Each pole of a 4000 A breaker closes through ten fingers side by side at 10.4 pitch. Eight are this one: 24 per breaker, 14,400 a year. Count on 400 A each.

Datum: the axis of the cage's 12 mm shaft, finger upright, forward meaning toward the fixed contact. The finger rocks on a 12 mm pin 80 above. A spring 8.5 across pushes its back at 120, with 96 N open and 156 N closed. A contact tip 10 wide, 16 high and 3 thick is brazed on, its seat centred 10 forward and 140 up. When closed, the finger leans back 2.1 degrees, and the tip should then lie flat. Below, three 9 mm braids at 10 pitch are welded on, leaving downward and backward at 58 degrees below level.

The foot moves about 5 against the shaft as the contacts press home. With the contacts open, something has to stop the finger.

I cut it from 10 mm ETP copper, which leaves 0.4 between neighbours. The bar is 20 wide: 200 mm² for 400 A, 2.0 A/mm². Round the pin it swells to a 30 mm boss, so 180 mm² remain beside the hole.

The foot needs to pass the shaft without touching it while closed. A slot 13.2 high and 9 longer than that gives it the 5 mm it moves, and the slot's forward end rests on the shaft when the contacts are open, so the shaft is also the stop. The foot is widened to 38 there; beside the slot 158 mm² are left, 2.5 A/mm². The finger's tightest place is just below: 9.5 between the slot and the tail's rear corner, and 5 in front of the slot, make 145 mm², 2.8 A/mm².

The tail is 30 wide and square to the braids. The tip's seat is cut 2.1 degrees off upright so that it lies flat under load. Tip force is 156 x 40/60 = 104 N, a few MPa, so copper softened by brazing still holds. The pin hole is reamed, and silver plating follows brazing.

CAD program (CadQuery, mm):

```python
"""Main finger."""

import math
import cadquery as cq

O = (0, 0)


def polar(centre, radius, angle):
    return centre[0] + radius * math.cos(math.radians(angle)), centre[1] + radius * math.sin(math.radians(angle))


def heading(a, b):
    return math.degrees(math.atan2(b[1] - a[1], b[0] - a[0]))


def swung(pivot, point, angle):
    """Where a point of a lever lies when the lever stands on its pivot at an angle."""
    return polar(pivot, math.hypot(*point), heading(O, point) + angle)


WIPE = 1.6
FINGER_T = 10
FINGER_HALF = 10
PIVOT_D = 12
FINGER_PIN = (0, 80)
FINGER_BOSS_D = 30
FINGER_SLOT = 9
TAIL = (2, -24)
TAIL_HALF = 15
TAIL_ANGLE = 238
MAIN_TIP = 140


def turn_at(a, b, c):
    return (heading(b, c) - heading(a, b) + 180) % 360 - 180


def outline(start, *corners):
    """A closed wire from a sharp start through corners (u, v), or (u, v, radius) where one is rounded."""
    wire = cq.Workplane("XY").moveTo(*start)
    points = [start, *corners, start]
    for before, corner, after in zip(points, corners, points[2:]):
        if len(corner) == 2:
            wire = wire.lineTo(*corner)
            continue
        turn, way, radius = turn_at(before, corner, after), heading(before, corner), corner[2]
        square = math.copysign(90, turn)
        centre = polar(polar(corner, -radius * math.tan(math.radians(abs(turn) / 2)), way), radius, way + square)
        first, middle, last = [polar(centre, radius, way - square + turn * share) for share in (0, 0.5, 1)]
        wire = wire.lineTo(*first).threePointArc(middle, last)
    return wire.close()


def finger(*head):
    """The slot in its foot passes round the cage's shaft, and its forward end, toward +x, is the finger's stop when the pole is open."""
    toe = swung(TAIL, (0, -TAIL_HALF), TAIL_ANGLE)
    heel = swung(TAIL, (0, TAIL_HALF), TAIL_ANGLE)
    foot = outline(toe, (*heel, 1), (11, -10, 20), (11, 18, 10), (FINGER_HALF, 30), (-FINGER_HALF, 40), (-27, 12, 10), (-27, -14, 12)).extrude(FINGER_T)
    blade = outline((-FINGER_HALF, 0), (FINGER_HALF, 0), *head, (-FINGER_HALF, 133, 20)).extrude(FINGER_T)
    boss = cq.Workplane("XY").moveTo(*FINGER_PIN).circle(FINGER_BOSS_D / 2).extrude(FINGER_T)
    pivot = cq.Workplane("XY").moveTo(*FINGER_PIN).circle(PIVOT_D / 2).extrude(FINGER_T)
    width = PIVOT_D + 1.2
    slot = cq.Workplane("XY").center(-0.6 - FINGER_SLOT / 2, 0).slot2D(FINGER_SLOT + width, width).extrude(FINGER_T)
    return blade.union(boss).union(foot).cut(pivot).cut(slot)


# The middle of the finger's seat for its tip, and the lean by which it lies flat on the fixed tip when the finger has rocked.
seat = (FINGER_HALF, MAIN_TIP)
lean = -round(math.degrees(FINGER_PIN[1] * math.radians(WIPE) / (MAIN_TIP - FINGER_PIN[1])), 1)

result = finger((FINGER_HALF, MAIN_TIP - 16), swung(seat, (0, -10), lean), (*swung(seat, (0, 10), lean), 1), (0, MAIN_TIP + 10, 4))
```
